A folding rotor arm turns on this part, and so does the lever that latches it. There are eight in each craft, so 16,000 a year.

It passes through two cast aluminium ears with 8 mm reamed bores. Their inner faces are 60.2 mm apart and their outer faces 75.4 mm. The arm's hollow root fills the gap, with a 1 mm washer on each side and the same bore through two walls about 8 mm thick. At full thrust the arm pushes each ear sideways with 3.4 kN, in opposite directions.

The ears must not be drawn together, or the arm binds. A mechanic has to get the part out in the field with ordinary keys, working from above and below. There is room for 18 mm across outside each ear. Expect fertiliser, grit and several folds a day.

Grit and daily folding wear a soft pin, and fertiliser rusts plain steel. Stainless 420 can be hardened, so I turn the sleeve, harden it to 45 HRC, grind it to 7.96 mm and passivate it. That leaves 0.04 mm of play in the bores.

A 15 mm head, 2.4 mm thick, stops it on the upper ear. The shank is 75.6 mm long, 0.2 mm more than the ears measure outside. An M4 screw and washer below therefore tighten on the sleeve and not on the ears. A 4 mm hexagon socket in the head holds the sleeve while that screw turns.

Ear and root wall load it about 9 mm apart, so bending reaches 3,400 × 9 / 50 = 610 MPa. The M4 hole's full bore ends inside the lower ear; only the drill's point goes past. The socket stays inside the upper ear. So the sleeve is practically solid where loaded.

The part in FreeCAD (millimetres):

```python
"""Pivot sleeve."""

import FreeCAD as App
import Part
from FreeCAD import Vector
from math import cos, radians, sin

UP = Vector(0, 0, 1)
DOWN = Vector(0, 0, -1)
PIPE_THREAD = 9.728  # R 1/8, ISO 7
THREAD_PITCH = {3: 0.5, 4: 0.7, 5: 0.8, 6: 1, 8: 1.25, 10: 1.5, PIPE_THREAD: 0.907}
PIN_D, PIN_PLAY, SLEEVE_LENGTH, SLEEVE_HEAD = 8, 0.04, 78, (15, 2.4)  # the shank is 0.2 longer than the bracket, so that its screw doesn't pull on the ears
SLEEVE_KEY, SLEEVE_SOCKET = 4, 2.5  # a hexagon key ISO 2936 holds the sleeve while its screw is turned


def seat(x=0.0, y=0.0, z=0.0, up=UP):
    """A place on a face, its z out of the face: for a hole, and for the screw that goes in."""
    return App.Placement(Vector(x, y, z), App.Rotation(UP, up))


def polar(radius, angle):
    return radius * cos(radians(angle)), radius * sin(radians(angle))


def outline(points):
    """A face through points."""
    return Part.Face(Part.makePolygon([*points, points[0]]))


def turned(profile):
    """Revolves corners (radius, z) about the z axis."""
    return outline([Vector(r, 0, z) for r, z in profile]).revolve(Vector(0, 0, 0), UP, 360)


def hole(place, d, depth, mouth=()):
    """A drilled hole that starts at a seat; the drill's point comes on top of its depth."""
    r = d / 2
    tool = turned([(0, 0), *(mouth or [(r, 0)]), (r, -depth), (0, -depth - 0.6 * r)])
    return tool.transformed(place.toMatrix())


def tapped(place, size, depth, run_out=3.5):
    d = round(size - THREAD_PITCH[size] + 0.01, 1)
    mouth = [(size / 2, 0), (size / 2, -depth), (d / 2, -depth)]
    return hole(place, d, depth + run_out * THREAD_PITCH[size], mouth)


PIN_R, PIN_CHAMFER = (PIN_D - PIN_PLAY) / 2, 0.4
SLEEVE_SHANK = SLEEVE_LENGTH - SLEEVE_HEAD[1]
SLEEVE_HOLE = tapped(seat(z=-SLEEVE_SHANK, up=DOWN), 4, 6.2, run_out=1.8)  # it ends inside the ear: the sleeve is solid where the arm shears and bends it
SLEEVE_PILOT = hole(seat(z=SLEEVE_HEAD[1]), SLEEVE_KEY + 0.2, SLEEVE_SOCKET + 1)  # with room for the broach's chips
SLEEVE_FLATS = SLEEVE_KEY + 0.05


def hexagon(z, flats, height):
    corners = [Vector(*polar(flats / 3 ** 0.5, 60 * k), z) for k in range(6)]
    return outline(corners).extrude(Vector(0, 0, height))


r, h = SLEEVE_HEAD[0] / 2, SLEEVE_HEAD[1]
part = turned([(0, -SLEEVE_SHANK), (PIN_R - PIN_CHAMFER, -SLEEVE_SHANK), (PIN_R, PIN_CHAMFER - SLEEVE_SHANK), (PIN_R, 0), (r, 0), (r, h), (0, h)])
part = part.cut(SLEEVE_HOLE).cut(SLEEVE_PILOT)
part = part.cut(hexagon(h, SLEEVE_FLATS, -SLEEVE_SOCKET))

result = part.removeSplitter()
Part.show(result)
```
